A wire guard stands in front of a gripper's moving levers and must come off for service. Each of its two struts ends in a foot, and this piece is what the foot screws to.

- It sits on the front of a crossbar of 40 mm square tube with a 3 mm wall and 6 mm corner radii.
- The strut is 20 mm square. The foot is 6 mm thick and 40 mm high, and reaches from 14 mm on one side of the strut's middle to 32 mm on the other.
- Two M6 x 12 screws pass through the foot, 22 mm to the side of the strut's middle and 9 mm above and below it.
- A person leaning on the guard gives 100 N down on each strut, 116 mm in front of this piece.
- The same piece serves left and right. Six a year.

The tube's wall is too thin to tap: 3 mm holds only three turns of an M6 thread. A plate welded to the tube gives the thread its depth. At 8 mm it takes the 6 mm of screw that comes through the foot, and the tips stay inside.

The load is small. A 100 N lean at 116 mm is 12 N m, which pulls the upper screw with about 350 N, so S235 is ample and welds to the tube directly.

The outline matches the foot, 46 x 40 mm, so the foot is backed all over and the plate's height equals the tube's. Both threads lie on one side of the strut, where a key reaches them. They are spaced evenly above and below the middle, so the pad turned half round serves the other end. It is laser-cut, then drilled and tapped.

The part in OpenSCAD (millimetres):

```openscad
// Guard pad, lying on its back: z = 0 goes against the tube, Y is upright, and the strut's middle is at the origin.

$fn = 96;
eps = 0.01;

PLATE_T = 8;
TUBE = 40;
GUARD_FOOT = [-14, 32];
GUARD_BOLTS = [22, 9];
GUARD_THREAD = 6;
CORNER_R = 3;

// A rectangle with round corners, from z0 to z1.
module slab(w, h, r, z0, z1, at = [0, 0]) {
    translate([at[0], at[1], z0])
        linear_extrude(z1 - z0)
            offset(r)
                square([w - 2 * r, h - 2 * r], center = true);
}

// Threads stand at their major diameter.
module drill(points, d, top) {
    for (p = points)
        translate([p[0], p[1], -eps])
            cylinder(d = d, h = top + 2 * eps);
}

difference() {
    slab(GUARD_FOOT[1] - GUARD_FOOT[0], TUBE, CORNER_R, 0, PLATE_T,
         at = [(GUARD_FOOT[0] + GUARD_FOOT[1]) / 2, 0]);
    drill([for (k = [-1, 1]) [GUARD_BOLTS[0], k * GUARD_BOLTS[1]]], GUARD_THREAD, PLATE_T);
}
```
